A robot's waist motor drives a hollow reducer through one pair of spur gears, and this is the large gear. It must turn four times slower than its pinion, which has 28 teeth of module 2 (20°) on a 140 mm centre distance.

The gear sits on the reducer's input shaft, 120 mm outside and 76 mm inside, with six M6 threads on a 104 mm circle. Taking the shaft's end face as zero, the gear room reaches from 6 mm below to 18 mm above and is 240 mm across. A fixed cable tube, 70 mm outside with a ground surface, passes through the middle, and the room's grease must not escape along it. Peak torque is 105 N m, speed up to 700 rpm, reversing all day. We need 200 a year.

Four times 28 gives 112 teeth, 228 mm over the tips, which leaves 6 mm to the room's wall. At 105 N m the tooth force is 105 / 0.112 = 940 N. Over 18 mm of face width that means some 60 MPa in bending, so wear from constant reversing matters more. Hence 16MnCr5: turned, drilled, hobbed, case-hardened and ground.

A recess 120 mm wide and 3 mm deep centres the gear on the shaft. That places it from 3 mm below to 15 mm above the shaft's end, 3 mm clear of floor and cover.

The bore is 90 mm, the seat for a 70 x 90 x 10 lip seal that runs on the cable tube. The six screw heads sink 6.5 mm deep. Their counterbores come within 1.5 mm of the seal's seat, the thinnest wall in the part.

The model, in CadQuery:

```python
"""Waist wheel. z = 0 is its underside, 3 mm below the shaft's end face."""

import math
import cadquery as cq

WAIST_MODULE = 2
WAIST_TEETH = (28, 112)
CLEAR = {3: 3.4, 4: 4.5, 5: 5.5, 6: 6.6, 8: 9, 10: 11, 12: 13.5, 16: 17.5}
WAIST_RV = dict(input=(120, 76), wheel=(104, 6, 6, 0))
WAIST_WHEEL = (18, 3)
BACKLASH = 0.05
WAIST_SEAL = (70, 90, 10)


def polar(r, angle):
    return (r * math.cos(math.radians(angle)), r * math.sin(math.radians(angle)))


def teeth(module, count):
    """Involute teeth of 20 degrees, one of them on +x."""
    pitch, base = module * count / 2, module * count / 2 * math.cos(math.radians(20))
    root, top = pitch - 1.25 * module, pitch + module
    involute = lambda r: math.tan(math.acos(base / r)) - math.acos(base / r)
    half = lambda r: math.degrees((math.pi / 2 - BACKLASH) / count + involute(pitch) - involute(max(r, base)))
    middle = (root + top) / 2
    outline = cq.Workplane("XY").moveTo(*polar(root, -half(root)))
    for k in range(count):
        a, b = 360 * k / count, 360 * (k + 1) / count
        outline = (
            outline.threePointArc(polar(middle, a - half(middle)), polar(top, a - half(top)))
            .lineTo(*polar(top, a + half(top)))
            .threePointArc(polar(middle, a + half(middle)), polar(root, a + half(root)))
        )
        if k < count - 1:
            outline = outline.lineTo(*polar(root, b - half(root)))
    return outline.close()


def wheel_bore(size, rv, seal):
    """A recess below for the reducer's input shaft, a seat above for the lip seal."""
    (width, recess), pilot = size, rv["input"][0] / 2
    seat = seal[1] / 2
    return (
        cq.Workplane("XZ")
        .polyline([
            (0, 0), (pilot + 0.5, 0), (pilot, 0.5), (pilot, recess),
            (seat, recess), (seat, width - 0.5), (seat + 0.5, width), (0, width),
        ])
        .close()
        .revolve(360, (0, 0, 0), (0, 1, 0))
    )


def wheel(module, count, size, rv, seal):
    circle, screws, thread, first = rv["wheel"]
    return (
        teeth(module, count)
        .extrude(size[0])
        .cut(wheel_bore(size, rv, seal))
        .faces(">Z")
        .workplane(origin=(0, 0, size[0]))
        .polarArray(circle / 2, first, 360, screws)
        .cboreHole(CLEAR[thread], 11, 6.5)
    )


result = wheel(WAIST_MODULE, WAIST_TEETH[1], WAIST_WHEEL, WAIST_RV, WAIST_SEAL)
```
